Three motor leads run side by side along the top of each arm of a racing drone, and they need protection from grit, grass and chafing. Each lead is 2.2 mm across.

The arm is a flat bar 15 mm wide. Measured from the motor's centre, the motor's bell ends at 17 mm and the body's plates begin at 111 mm. The leads must be free to bend at both ends. Propeller blades sweep about 20 mm above the bar.

The leads are soldered at the body only after the cover is on, and the cover is fixed to the bar, which must not be drilled. A pilot has to be able to lift it off with the leads still in it. Four go on each craft, so 12,000 a year.

A closed flat sleeve suits leads that can be threaded first: it keeps them together when it is lifted off the bar. It is extruded in PVC, sawn to 84 mm and drilled.

The outside is 10 x 5 mm with an even 1 mm wall, which leaves an 8 x 3 mm bore. Three leads abreast take 6.6 x 2.2 mm, so they still slide through if the extrusion comes out 0.5 mm small.

The flat floor, 8.4 mm wide between its rounded corners, takes foam tape, well inside the 15 mm bar, and no hole is needed in the arm. Set from 23 to 107 mm, the sleeve leaves 6 mm to the bell and 4 mm to the plates for the leads to bend. A 2.5 mm hole goes through the top wall near one end.

CAD program (CadQuery, mm):

```python
"""Wire cover. x = 0 is its body end, 107 mm from the motor's centre, and x runs towards the motor; z = 0 is the underside of its floor."""

import cadquery as cq

COVER_W, COVER_H = 10, 5  # three leads abreast slide through a bore that is extruded 0.5 under size
COVER_WALL = 1
COVER_L = 84
COVER_HOLE_D, COVER_HOLE_AT = 2.5, 3.5

cover = (
    cq.Workplane("XY")
    .box(COVER_L, COVER_W, COVER_H, centered=(False, True, False))
    .edges("|X")
    .fillet(0.8)
    .faces(">X")
    .workplane(centerOption="CenterOfMass")
    .rect(COVER_W - 2 * COVER_WALL, COVER_H - 2 * COVER_WALL)
    .cutThruAll()
    .faces(">Z")
    .workplane(origin=(COVER_HOLE_AT, 0, COVER_H))
    .hole(COVER_HOLE_D, COVER_H / 2)
)

result = cover
```
